- Foot of a welding robot: carries the turning arm and houses its cables. 120 a year.
- Datum: waist axis at floor level, z up, +y to the rear.
- Floor: four M16 anchors on a 308 mm square; two 8 mm dowels at (154, −110) and (−154, 110).
- Waist reducer: 150 mm output face at z = 168, eight M12 threads on a 115 mm circle. The turret turns above z = 174.
- Cable tube: 50 mm outside, on the axis; 78 mm flange against z = 150 from below, three M5 on 65 mm.
- Stop pin: 20 mm shank, 35 mm long, shoulder at (0, 136, 168); takes 9 kN sideways.
- Rear plate: 250 × 111 mm at y = 250, ten M5 screws.
- M20 cable gland and M14 gas union at x = 127, y = 200, z = 38 and 76.
- Waist zero: a 5 mm gauge on the turret's pin at (178, −84) drops into a slot in the drum's rim, 8 mm deep from z = 170.
- Earth wire: M4 screw from below at (0, 57.5, 150), on bare metal.
- Inside: a loose cable loop reaching 148 mm from the axis.
- Loads: 1,750 N m tilting, 1,225 N m twisting.
- Old reducer grease must drain without dismantling.

The tilting moment has to pass from a 115 mm screw circle to anchors 308 mm apart, round a large hollow for cables. That suits one cored sand casting in ductile iron.

Tilting loads the worst reducer screw with 4 × 1,750 / (8 × 0.115) = 7.6 kN. The deck is therefore not flat underneath: it is 11 mm thick at a diameter of 280 and thickens in a cone to leave 18 mm under the reducer's face. The drum's wall is 7 mm. Tilted towards a corner, the worst anchor sees only 1,750 / 0.436 = 4.0 kN, so a 20 mm foot, 360 mm square, is ample.

A 44 mm boss under the deck holds the stop pin's whole shank. The cable tunnel runs out to the rear and ends in a milled face for the plate.

A shallow gallery, 76 mm across, collects grease round the cable tube. A drilled way takes it to an M12 drain in the side.

CAD program (CadQuery, mm):

```python
"""Base."""

import math
import cadquery as cq

DRAFT = 1.5  # degrees, on all castings
STOCK = 3  # on cast faces that are machined
LEAD_IN = 0.5
PITCH = {4: 0.7, 5: 0.8, 12: 1.75}
CLEARANCE = {12: 13.5}


def polar(radius, degrees):
    return radius * math.cos(math.radians(degrees)), radius * math.sin(math.radians(degrees))


def oblong(u0, u1, v0, v1, r):
    """A rectangle with rounded corners."""
    return cq.Sketch().push([((u0 + u1) / 2, (v0 + v1) / 2)]).rect(u1 - u0, v1 - v0).reset().vertices().fillet(r)


def level(z):
    return cq.Workplane("XY", origin=(0, 0, z))


def front(y):
    """A workplane whose x and y are x and z; it faces forward, toward -y."""
    return cq.Workplane("XZ", origin=(0, y, 0))


def turned(profile, place=cq.Plane.XY()):
    """A profile of (radius, z) turned about the z of a place."""
    piece = cq.Workplane("XZ").polyline(profile).close().revolve(360, (0, 0, 0), (0, 1, 0))
    return cq.Workplane(obj=piece.val().moved(cq.Location(place)))


def blended(casting, shape, radius):
    """Adds a shape to a casting, with a fillet where the two meet."""

    def where_they_meet(edge):
        middle = cq.Vertex.makeVertex(*edge.positionAt(0.5).toTuple())
        return all(piece.val().distance(middle) < 0.01 for piece in (casting, shape))

    return casting.union(shape).edges().filter(where_they_meet).fillet(radius)


def seat(place, steps):
    """Bores of falling (diameter, depth) down the z of a place, each with a lead-in."""
    profile, top = [(0, 0)], 0
    for diameter, depth in steps:
        profile += [(diameter / 2 + LEAD_IN, -top), (diameter / 2, -top - LEAD_IN), (diameter / 2, -depth)]
        top = depth
    return turned(profile + [(0, -top)], place)


def thread_depths(size, length, grip):
    """How deep the thread and its core hole go."""
    thread = math.ceil(length - grip + 2 * PITCH[size])
    return thread, thread + math.ceil(2 * PITCH[size])


def tap_for(body, screws, way):
    """Tapped holes in a face that looks along a direction: blind ones end in the drill's point."""
    size, length, grip, mouths = screws
    r = size / 2
    thread, drilled = thread_depths(size, length, grip)
    core = r - PITCH[size] / 2
    profile = [(0, 0), (r, 0), (r, -thread), (core, -thread), (core, -drilled), (0, -drilled - core * math.tan(math.radians(20)))]
    for mouth in mouths:
        body = body.cut(turned(profile, cq.Plane(mouth, (1, 0, 0), way)))
    return body


REDUCER_OUTPUT, REDUCER_FACE, REDUCER_OUT_CIRCLE, REDUCER_OUT_COUNT, REDUCER_OUT_SCREW = 150, 40, 115, 8, 12
ZERO_SLOT, ZERO_SLOT_LONG, ZERO_SLOT_REACH = 5, 8, 18

FOOT_HALF, FOOT_HIGH, FOOT_CORNER = 180, 20, 28
ANCHOR_HALF, ANCHOR_HOLE, ANCHOR_SPOT, ANCHOR_SEAT = 154, 18, 36, 18  # M16 anchors
BASE_DOWEL, BASE_DOWEL_AT = 8, [(ANCHOR_HALF, -110), (-ANCHOR_HALF, 110)]
BASE_RADIUS, BASE_HIGH, BASE_WALL, BASE_DECK = 162, 170, 7, 11
BASE_TOP, BASE_BOSS, BASE_UNDER, BASE_UNDER_BOSS = 172, 172, 150, 146
BASE_HAUNCH, BASE_UNDER_FACING = 280, 184  # the deck carries the robot's tilting moment, and thickens in a cone from this diameter to the boss under the reducer
TUNNEL_HALF, TUNNEL_HIGH, TUNNEL_END = 128, 114, 250
TUNNEL_MOUTH = oblong(-110, 110, 15, 98, 12)
AT_INLET, AT_GAS = ((TUNNEL_HALF - 1, 200, z) for z in (38, 76))  # welding current and gas come in at the tunnel's side
INLET_FACING, INLET_FLOOR, INLET_WALL = oblong(AT_INLET[0], 152, 174, 226, 10), 22, 7
AT_STOP = (0, 136, BASE_HIGH - 2)
STOP_BOSS = 44
STOP_SHANK = (20, 35)
AT_DRAIN, DRAIN_RIB, DRAIN_FROM, DRAIN_GALLERY = (4 - BASE_RADIUS, 0, 159), 22, 32, (76, 2)
PLATE_THICK = 4
PLATE_ROWS = (7.5, 106.5)
TUBE_OUTSIDE = 50
TUBE_FLANGE_THICK = 6
WAIST_SEAT = 208
TAB = (178, -84)
GREASE_WAY = 6
GAS_THREAD = 14
GLAND_THREAD = 20

# Screws: size, length, grip and the mouths of their holes
TUBE_SCREWS = (5, 14, TUBE_FLANGE_THICK, [(*polar(65 / 2, 120 * k), BASE_UNDER) for k in range(3)])
PLATE_SCREWS, BATTERY_COVER_SCREWS = (
    (5, length, grip, [(x, TUNNEL_END, z) for x in row for z in PLATE_ROWS])
    for length, grip, row in ((12, PLATE_THICK, (21, -45, -112)), (16, 2 * PLATE_THICK, (112, 43)))
)
LUG_THICK, LOCK_WASHER = 0.8, (4.3, 8, 1.2)
BASE_EARTH = (4, 8, LUG_THICK + LOCK_WASHER[2], [(0, REDUCER_OUT_CIRCLE / 2, BASE_UNDER)])  # on bare metal
DRAIN_PLUG = (12, 16, 0)

# The casting's outside
bottom = -STOCK
foot = (
    level(bottom)
    .placeSketch(oblong(-FOOT_HALF, FOOT_HALF, -FOOT_HALF, FOOT_HALF, FOOT_CORNER))
    .extrude(FOOT_HIGH + STOCK, taper=DRAFT)
    .faces(">Z").edges().fillet(4)
)
drum = level(bottom).circle(BASE_RADIUS).extrude(BASE_HIGH + STOCK, taper=DRAFT).faces(">Z").edges().fillet(6)
boss = level(bottom).circle(BASE_BOSS / 2 + 5).extrude(BASE_TOP + 2 * STOCK, taper=DRAFT)
tunnel = (
    level(bottom)
    .placeSketch(oblong(-TUNNEL_HALF - 3, TUNNEL_HALF + 3, 0, TUNNEL_END + 6, 12))
    .extrude(TUNNEL_HIGH + STOCK, taper=DRAFT)
    .faces(">Z").edges().fillet(6)
)
blank = blended(foot, drum, 5)
blank = blended(blank, boss, 2)
blank = blended(blank, tunnel, 4)

# The room inside it
room = (
    level(-STOCK - 1)
    .circle(BASE_RADIUS - BASE_WALL)
    .extrude(BASE_HIGH - BASE_DECK + STOCK + 1, taper=DRAFT)
    .faces(">Z").edges().fillet(8)
    .cut(turned([(0, BASE_UNDER - STOCK), (BASE_UNDER_BOSS / 2, BASE_UNDER - STOCK), (BASE_HAUNCH / 2, BASE_HIGH - BASE_DECK), (0, BASE_HIGH)]))
    .cut(level(AT_STOP[2]).pushPoints([(0, AT_STOP[1] + 10)]).slot2D(20 + STOP_BOSS, STOP_BOSS, 90).extrude(-STOP_SHANK[1]))
    .cut(level(BASE_HIGH).placeSketch(oblong(-BASE_RADIUS, -50, -DRAIN_RIB / 2, DRAIN_RIB / 2, 4)).extrude(-DRAIN_RIB))
    .union(front(TUNNEL_END + 10).placeSketch(TUNNEL_MOUTH).extrude(180))
    .union(front(TUNNEL_END - 16).placeSketch(oblong(-TUNNEL_HALF + 8, TUNNEL_HALF - 8, 9, TUNNEL_HIGH - 8, 8)).extrude(160))
    .union(level(BASE_UNDER - 10).circle(TUBE_OUTSIDE / 2 - STOCK).extrude(45))
)

ANCHORS = [(a * ANCHOR_HALF, b * ANCHOR_HALF) for a, b in ((1, 1), (-1, 1), (-1, -1), (1, -1))]
PILOT_FLOOR = WAIST_SEAT - REDUCER_FACE
GALLERY_FLOOR = PILOT_FLOOR - DRAIN_GALLERY[1]
BASE_BORES = [(REDUCER_OUTPUT, BASE_TOP - PILOT_FLOOR), (DRAIN_GALLERY[0], BASE_TOP - GALLERY_FLOOR), (TUBE_OUTSIDE, BASE_TOP - BASE_UNDER + 1)]
PLATE_FACE = oblong(-TUNNEL_HALF - 8, TUNNEL_HALF + 8, -8, TUNNEL_HIGH + 6, 4)
ZERO_ANGLE = math.degrees(math.atan2(TAB[1], TAB[0]))
ZERO_FROM, ZERO_TO = BASE_RADIUS - 10 + ZERO_SLOT / 2, BASE_RADIUS - 10 + ZERO_SLOT_REACH
DRAIN_WAY, DRAIN_LONG = DRAIN_PLUG[0] - PITCH[DRAIN_PLUG[0]], -AT_DRAIN[0] - DRAIN_FROM
DRAIN_DROP = GALLERY_FLOOR - AT_DRAIN[2]

# Machined faces, bores and anchor holes
base = (
    blank.cut(room)
    .cut(level(0).rect(4 * FOOT_HALF, 4 * FOOT_HALF).extrude(-4 * STOCK))
    .cut(front(TUNNEL_END).placeSketch(PLATE_FACE).extrude(-10))
    .cut(level(BASE_TOP).circle(BASE_BOSS / 2 + 7).extrude(2 * STOCK))
    .cut(seat(cq.Plane((0, 0, BASE_TOP), (1, 0, 0), (0, 0, 1)), BASE_BORES))
    .cut(level(BASE_UNDER).circle(BASE_UNDER_FACING / 2).extrude(-2 * STOCK))
    .cut(level(0).pushPoints(ANCHORS).circle(ANCHOR_HOLE / 2).extrude(ANCHOR_SEAT))
    .cut(level(ANCHOR_SEAT).pushPoints(ANCHORS).circle(ANCHOR_SPOT / 2).extrude(5))
    .cut(level(0).pushPoints(BASE_DOWEL_AT).circle(BASE_DOWEL / 2).extrude(FOOT_HIGH))
    .cut(
        level(BASE_UNDER)
        .polarArray(REDUCER_OUT_CIRCLE / 2, 180 / REDUCER_OUT_COUNT, 360, REDUCER_OUT_COUNT)
        .circle(CLEARANCE[REDUCER_OUT_SCREW] / 2)
        .extrude(PILOT_FLOOR - BASE_UNDER)
    )
    .cut(seat(cq.Plane((0, 0, BASE_UNDER), (1, 0, 0), (0, 0, -1)), [(TUBE_OUTSIDE, 1)]))
)

for screws, way in ((TUBE_SCREWS, (0, 0, -1)), (BASE_EARTH, (0, 0, -1)), (PLATE_SCREWS, (0, 1, 0)), (BATTERY_COVER_SCREWS, (0, 1, 0))):
    base = tap_for(base, screws, way)

# Stop, zero slot, inlets and drain
base = (
    base.cut(cq.Workplane("XY", origin=AT_STOP).circle(STOP_BOSS / 2).extrude(STOCK))
    .cut(seat(cq.Plane(AT_STOP, (1, 0, 0), (0, 0, 1)), [(STOP_SHANK[0], STOP_SHANK[1] + 1)]))
    .cut(
        level(BASE_HIGH)
        .pushPoints([polar((ZERO_FROM + ZERO_TO) / 2, ZERO_ANGLE)])
        .slot2D(ZERO_TO - ZERO_FROM + ZERO_SLOT, ZERO_SLOT, ZERO_ANGLE)
        .extrude(-ZERO_SLOT_LONG)
    )
    .cut(level(INLET_FLOOR).placeSketch(INLET_FACING).extrude(TUNNEL_HIGH))
    .cut(cq.Workplane("YZ", origin=AT_INLET).circle(GLAND_THREAD / 2).extrude(-INLET_WALL - 1))
    .cut(cq.Workplane("YZ", origin=AT_GAS).circle(GAS_THREAD / 2).extrude(-INLET_WALL - 1))
    .cut(cq.Workplane("YZ", origin=(AT_DRAIN[0] - 1, 0, AT_DRAIN[2])).circle(DRAIN_PLUG[0] / 2).extrude(thread_depths(*DRAIN_PLUG)[0] + 1))
    .cut(
        turned(
            [(0, 0), (DRAIN_WAY / 2, 0), (DRAIN_WAY / 2, -DRAIN_LONG), (0, -DRAIN_LONG - DRAIN_WAY / 2 * math.tan(math.radians(31)))],
            cq.Plane(AT_DRAIN, (0, 1, 0), (-1, 0, 0)),
        )
    )
    .cut(cq.Workplane("XY", origin=(-DRAIN_FROM - 2, 0, GALLERY_FLOOR)).circle(GREASE_WAY / 2).extrude(-DRAIN_DROP))
)

result = base
```
